Three cables must cross from one side of a wafer dryer's cabinet to the other, behind the motor drives. This part carries them. The datum is the midpoint between its two fixings.

- It rests on two horizontal tubes, 25 wide, with their centres at 196.5 to left and right. Each has one M5 thread in its top.
- The cables are 6.4, 5.4 and 9 mm thick, and run side by side along the part. Each is held at two places, 80 apart, by ordinary cable ties.
- Mains, control and motor cables must not touch one another.
- Vertical drain hoses pass 26 behind the fixing line and 65 in front of it.
- A hand may lean on it with 5 N while plugging.
- One per machine, 150 a year.

This is a flat strip, so I cut it by laser from 2 mm 304 and need no bend. It is 414 long, which covers both tubes to within 2 of their outer faces, and 44 wide, which leaves 4 to the hose behind.

The cables lie in three lanes, 13 apart. Between the control cable and the 9 mm motor cable that leaves 5.8 of air, and 7.1 on the mains side. At each holding place a tie passes through two 3 × 6 slots, round a 4 mm web, so ties need no separate mounts. Twelve slots cost only cutting time.

Under 5 N in the middle, a 393 span of this strip sags about 1 mm, which the cables don't notice. Two 5.5 holes take the M5 screws.

The model, in build123d:

```python
"""Crossing bar."""

import math
from build123d import *

WIDTH = 438
SKIN_T = 10
CLEAR = {3: 3.4, 4: 4.5, 5: 5.5, 6: 6.6, 8: 9}
TUBE = 25
POST_X = WIDTH / 2 - SKIN_T - TUBE / 2
SPAN = 2 * POST_X - TUBE
TIE_SLOT = (3, 6)
TIE_WEB = 4
CROSSING_W = 44
CROSSING_T = 2
CROSSING_TIES = {"mains": ((-15, 65), -13), "control": ((-30, 50), 0), "motor": ((50, -30), 13)}
X = Vector(1, 0, 0)
Z = Vector(0, 0, 1)
ON_BASE = (Align.CENTER, Align.CENTER, Align.MIN)
CUT = Mode.SUBTRACT


def boss(points, along, diameter, length, mode=Mode.ADD):
    with Locations(*[Plane(Vector(p), z_dir=along) for p in points]):
        Cylinder(diameter / 2, length, align=ON_BASE, mode=mode)


def drill(points, along, diameter, depth):
    boss(points, along, diameter, depth, CUT)


def outline(points):
    """A face through corners (x, y) or (x, y, radius)."""
    face = Face(Wire.make_polygon([p[:2] for p in points]))
    for x, y, *radius in points:
        if radius:
            face = face.fillet_2d(radius[0], [face.vertices().sort_by_distance((x, y, 0))[0]])
    return face


def oblong(x, y, width, length, *radius):
    return outline([(x + sx * width / 2, y + sy * length / 2, *radius) for sx, sy in ((-1, -1), (1, -1), (1, 1), (-1, 1))])


def prism(face, start, end, plane=Plane.XY, mode=Mode.ADD):
    """A sketch on a plane, extruded between two distances from it."""
    extrude(plane.offset(start) * face, abs(end - start), dir=plane.z_dir * math.copysign(1, end - start), mode=mode)


def lying(at, along, off):
    """A place on a face where wires lie: y runs along them, z points off the face."""
    return Location(Plane(Vector(at), x_dir=along.cross(off), z_dir=off))


def tie_slots(places, thickness, web=TIE_WEB):
    for place in places:
        for s in (-1, 1):
            prism(oblong(s * (web + TIE_SLOT[0]) / 2, 0, *TIE_SLOT, 1), 0, -thickness, Plane(place), CUT)


BAR_TIES = {cable: [lying((x, y, CROSSING_T), X, Z) for x in places] for cable, (places, y) in CROSSING_TIES.items()}
CROSSING_SCREWS = [(s * POST_X, 0) for s in (-1, 1)]

with BuildPart() as p:
    prism(oblong(0, 0, SPAN + 2 * TUBE - 4, CROSSING_W, 4), 0, CROSSING_T)
    drill(CROSSING_SCREWS, Z, CLEAR[5], CROSSING_T)
    tie_slots([place for lane in BAR_TIES.values() for place in lane], CROSSING_T)

result = p.part
```
